Design the last gear of a micro steering servo, which carries up to 0.28 N m to the car's servo saver and turns 90° each way; heights are from its underside. An 8-tooth pinion of module 0.5 (20°, profile shift +0.3) drives it from an axis 7.25 mm away, over heights -0.2 to 3.7. It turns on a fixed post, 3.5 mm across and 2 high, and in a 5.98 mm bore between 4.7 and 5.9, under a ceiling at 4.7. A 1.5 mm sensor shaft with a 0.4 mm flat, facing away from the pinion at neutral, comes up through the post to 4.2 and must follow without play, yet the gear must pull off by hand. The saver has 48 serrations, 5.9 mm across, from 5.9 to 10.1, and a 2 mm screw. Fixed ribs opposite each other, down to height 3.9 and in to radius 3.6, have faces 0.9 mm off the axis on the pinion's side, and must stop it. The body is 13.2 mm wide; 200,000 a year.

Centres of 7.25 mm at module 0.5 mean 29 teeth in all, so the wheel has 21. The teeth carry 0.28 / 0.00525 = 53 N on a 3.7 mm face. I estimate 77 MPa at the roots, so the gear is moulded in glass-filled nylon. A negative profile shift keeps it to 10.95 mm across.

Wheel, journal and spline are one piece. Below, a 3.56 mm bore runs on the post. Above it, a D-shaped seat takes the sensor shaft with play on the round side only, and a rib with 0.05 mm of crush pushes the flat home. That removes play but still lets go by hand.

The stop lug is 1.8 mm wide, so its flanks meet the ribs at 90°. It fills a tooth gap opposite the pinion, which never meshes within the travel. A shoulder 7 mm across ends 0.15 mm under the ceiling. The screw pilot is 1.65 mm, 5 deep, and a groove in the underside thins the section.

CAD program (CadQuery, mm):

```python
"""Output gear."""

import math
import cadquery as cq

ROOF = 1
DRAFT = 0.5
INSIDE_R = 0.25
LEAD_IN = 0.2
HIGH_DECK = 29.6
RING_H = 0.2
HIGH_CEILING = HIGH_DECK - ROOF
OUTPUT_WHEEL = (0.5, 21, -0.3, 0.75, 1.1, 0.04)  # module, teeth, shift, addendum, dedendum, thinning
PRESSURE_ANGLE = 20
END_PLAY = 0.15
OUTPUT_Z = 23.9
OUTPUT_WHEEL_H = 3.7
CRUSH_RIB_D = 0.3
POST_D, POST_JOURNAL_H, POST_PLAY = 3.5, 2, 0.06  # the top of the post round the sensor shaft is the lower bearing of the output gear
TOP_Z = 34
SPLINE_D, SPLINE_TEETH, SPLINE_DEPTH, SPLINE_EDGE_R = 5.9, 48, 0.15, 0.7  # fine serrations for the car's own servo saver
HORN_PILOT_D, HORN_PILOT_DEPTH, HORN_MOUTH_D = 1.65, 5, 2.2  # takes a 2 mm thread-forming horn screw
JOURNAL_D = 5.9
SHOULDER_D = 7
OUTPUT_CORE = (2.5, 3.6, 0.6)  # inner radius, outer radius and depth of the groove in the underside
LUG_W = 1.8
LUG_R = 5.45
POT_SHAFT_D = 1.5
POT_FLAT = 0.4
POT_SHAFT_TOP = 28.1
KEY_PLAY, KEY_RIB_L, KEY_RIB_CRUSH = 0.08, 1.4, 0.05


def lean(height, angle=DRAFT):
    return height * math.tan(math.radians(angle))


def polar(r, angle):
    return r * math.cos(math.radians(angle)), r * math.sin(math.radians(angle))


def teeth(gear, toward):
    """Involute teeth with round roots. A wheel has a tooth, a pinion a gap, in the direction of its mate."""
    module, count, shift, addendum, dedendum, thinning = gear
    alpha, step = math.radians(PRESSURE_ANGLE), 360 / count
    base = module * count / 2 * math.cos(alpha)
    tip, root = module * (count / 2 + shift + addendum), module * (count / 2 + shift - dedendum)
    start = max(base, root + 0.25 * module)

    def involute(a):
        return math.tan(a) - a

    def half(r):
        return math.degrees((math.pi / 2 + 2 * shift * math.tan(alpha) - thinning) / count + involute(alpha) - involute(math.acos(base / r)))

    radii = [start + (tip - start) * share for share in (0, 0.15, 0.4, 0.7, 1)]
    first = toward + (step / 2 if shift > 0 else 0)
    outline = cq.Workplane("XY").moveTo(*polar(start, first - half(start)))
    for k in range(count):
        a = first + step * k
        outline = (
            outline
            .spline([polar(r, a - half(r)) for r in radii[1:]], includeCurrent=True)
            .threePointArc(polar(tip, a), polar(tip, a + half(tip)))
            .spline([polar(r, a + half(r)) for r in radii[-2::-1]], includeCurrent=True)
            .threePointArc(polar(root, a + step / 2), polar(start, a + step - half(start)))
        )
    return outline.close()


def serrations(z):
    """The spline's section: a wave of arcs, round at crest and root."""
    crest, step = SPLINE_D / 2 - 0.01, 360 / SPLINE_TEETH / 4
    radii = (crest - SPLINE_DEPTH / 2, crest, crest - SPLINE_DEPTH / 2, crest - SPLINE_DEPTH)
    points = [polar(radii[k % 4], k * step) for k in range(4 * SPLINE_TEETH + 1)]
    outline = cq.Workplane("XY", origin=(0, 0, z)).moveTo(*points[0])
    for k in range(0, 4 * SPLINE_TEETH, 2):
        outline = outline.threePointArc(points[k + 1], points[k + 2])
    return outline.close()


def relief(inner, outer, depth):
    """A drafted, round-cornered groove in the underside of a gear."""
    return (
        cq.Workplane("XZ")
        .polyline([(inner, 0), (outer, 0), (outer - 0.15, depth), (inner + 0.15, depth)])
        .close()
        .revolve(360, (0, 0, 0), (0, 1, 0))
        .faces(">Z")
        .edges()
        .fillet(INSIDE_R)
    )


top, shoulder, spline_foot = TOP_Z - OUTPUT_Z, HIGH_CEILING - END_PLAY - OUTPUT_Z, HIGH_DECK + RING_H - OUTPUT_Z

# Shaft with its serrations and rounded top edge
blank = cq.Workplane("XY").circle(SPLINE_D / 2 + 0.02).extrude(top).faces(">Z").edges().fillet(SPLINE_EDGE_R)
gear = (
    cq.Workplane("XY")
    .circle(JOURNAL_D / 2)
    .extrude(spline_foot)
    .union(serrations(spline_foot).extrude(top - spline_foot))
    .intersect(blank)
)

# Wheel, thrust shoulder and stop lug
gear = gear.union(teeth(OUTPUT_WHEEL, 180).extrude(OUTPUT_WHEEL_H))
gear = gear.union(
    cq.Workplane("XY", origin=(0, 0, OUTPUT_WHEEL_H))
    .circle(SHOULDER_D / 2)
    .extrude(shoulder - OUTPUT_WHEEL_H, taper=1)
)
lug_x0, lug_x1 = JOURNAL_D / 2 + 0.1, LUG_R + 1
lug = (  # it fills a tooth gap on the side that never meshes
    cq.Workplane("XY")
    .moveTo((lug_x0 + lug_x1) / 2, 0)
    .rect(lug_x1 - lug_x0, LUG_W)
    .extrude(shoulder)
    .intersect(cq.Workplane("XY").circle(LUG_R).extrude(shoulder))
)
gear = gear.union(lug)

# Pilot of the horn screw; the underside is cored out, and has the bearing that runs on the post
floor, r = top - HORN_PILOT_DEPTH, HORN_PILOT_D / 2
pilot = (
    cq.Workplane("XZ")
    .polyline([(0, floor), (r - lean(HORN_PILOT_DEPTH), floor), (r, top - 0.4), (HORN_MOUTH_D / 2, top), (0, top)])
    .close()
    .revolve(360, (0, 0, 0), (0, 1, 0))
)
r = (POST_D + POST_PLAY) / 2
bearing = (
    cq.Workplane("XZ")
    .polyline([(0, 0), (r + LEAD_IN, 0), (r, LEAD_IN), (r, POST_JOURNAL_H), (0, POST_JOURNAL_H)])
    .close()
    .revolve(360, (0, 0, 0), (0, 1, 0))
)
gear = gear.cut(pilot).cut(bearing).cut(relief(*OUTPUT_CORE))

# Keyed seat for the sensor shaft, with its crush rib opposite the flat
seat_end = POT_SHAFT_TOP + LEAD_IN - OUTPUT_Z
seat_r = (POT_SHAFT_D + KEY_PLAY) / 2  # play on the round side only
flat_x = POT_SHAFT_D / 2 - POT_FLAT
flat_y = math.sqrt(seat_r**2 - flat_x**2)
seat = (
    cq.Workplane("XY", origin=(0, 0, POST_JOURNAL_H))
    .moveTo(flat_x, flat_y)
    .threePointArc((-seat_r, 0), (flat_x, -flat_y))
    .close()
    .extrude(seat_end - POST_JOURNAL_H)
)
rib = (
    cq.Workplane("XY", origin=(0, 0, seat_end))
    .moveTo(KEY_RIB_CRUSH - (POT_SHAFT_D + CRUSH_RIB_D) / 2, 0)
    .circle(CRUSH_RIB_D / 2)
    .extrude(-KEY_RIB_L)
)
funnel = cq.Workplane(
    obj=cq.Solid.makeCone(seat_r + LEAD_IN, seat_r - 0.1, LEAD_IN + 0.1, cq.Vector(0, 0, POST_JOURNAL_H))
)
gear = gear.cut(seat).union(rib).cut(funnel)

result = gear
```
